- Datum: the M4 screw hole in a toy car's floor plate, on the car's centre line, at the plate's top. x runs to the rear and z up.
- The piece carries the driver's seat behind this plate, which ends at x = 4.9 mm.
- Seat: its flat back stands upright at x = 26 mm, facing rearward, with an M4 hole at z = 26.8 mm.
- Load: the driver snaps into the seat 10 mm above that hole, with up to 6 N forward or rearward.
- Room: free to x = 36 mm, where the motor's clip stands. From x = 25 mm on, that clip's ears leave 5.1 mm to the right of the centre line. A cross strip lies from x = 25.1 to 34.9 mm, its top level with the plate's, so nothing may reach below that there.
- Holes follow the set's system: 4.3 mm on a 10 mm pitch.
- A child fits it with M4 screws; 10,000 a year.

A long angle reaches from the one floor screw to the seat's back. The driver's snap force decides its thickness. It acts 36.8 mm above the plate, 36.2 mm above the middle of the foot, so 6 N gives 217 N mm.

The weakest sections are at the holes, where 5.5 mm of the 9.8 mm width is left. In 1.2 mm sheet the stress is 217/(5.5 × 1.2²/6) = 165 MPa, under the 200 MPa or so at which DC01 usually yields. In 0.8 mm it would be 370 MPa, and the seat would stay bent.

Each leg has three holes on the 10 mm pitch, so the piece also serves in other models. The foot's first hole is 7.2 mm from the back of the upright leg and the third 27.2 mm, which puts the leg's front face at x = 26 mm. The width of 9.8 mm stays inside the 5.1 mm on the right. It is stamped, bent and nickel plated.

The part in OpenSCAD (millimetres):

```openscad
// Seat bracket. The origin is the bend's outer corner, at x = 27.2 in the brief; here x runs forward along the foot, and z up.

$fn = 96;

PITCH = 10;
HOLE = 4.3;
WIDTH = 9.8;  // of every strip
SHEET = 0.8;
BEND_R = 0.8;
LEG = 6.8;  // from the upright leg's first hole to the foot's underside; the thicker sheet adds 0.4 on the foot
SEAT_BRACKET_HOLES = 3;  // holes in each leg
SEAT_BRACKET_T = 1.2;

function span(holes) = (holes - 1) * PITCH;

function arc(centre, r, from, to, steps = $fn / 4) =
    [for (i = [0:steps])
        let (a = from + (to - from) * i / steps)
        centre + r * [cos(a), sin(a)]];

// A bent corner with its outside on the axes.
module angle_section(along_x, along_z, sheet = SHEET) {
    outer_r = BEND_R + sheet;
    centre = [outer_r, outer_r];
    polygon(concat(
        [[along_x, 0], [along_x, sheet]],
        arc(centre, BEND_R, 270, 180),
        [[sheet, along_z], [0, along_z]],
        arc(centre, outer_r, 180, 270)
    ));
}

// The holes of one leg and the waste around its round end.
module leg_cutout(first, holes) {
    reach = first + span(holes);
    difference() {
        translate([reach + WIDTH, 0])
            square(2 * WIDTH, center = true);
        translate([reach, 0])
            circle(d = WIDTH);
    }
    for (k = [0:holes - 1])
        translate([first + k * PITCH, 0])
            circle(d = HOLE);
}

module angle_bracket(first_x, first_z, holes, sheet) {
    difference() {
        rotate([90, 0, 0])
            linear_extrude(WIDTH, center = true)
                angle_section(first_x + span(holes) + WIDTH, first_z + span(holes) + WIDTH, sheet);

        // foot
        linear_extrude(4 * sheet, center = true)
            leg_cutout(first_x, holes);

        // upright leg
        rotate([0, -90, 0])
            linear_extrude(4 * sheet, center = true)
                leg_cutout(first_z, holes);
    }
}

angle_bracket(LEG - SHEET + SEAT_BRACKET_T, LEG, SEAT_BRACKET_HOLES, SEAT_BRACKET_T);
```
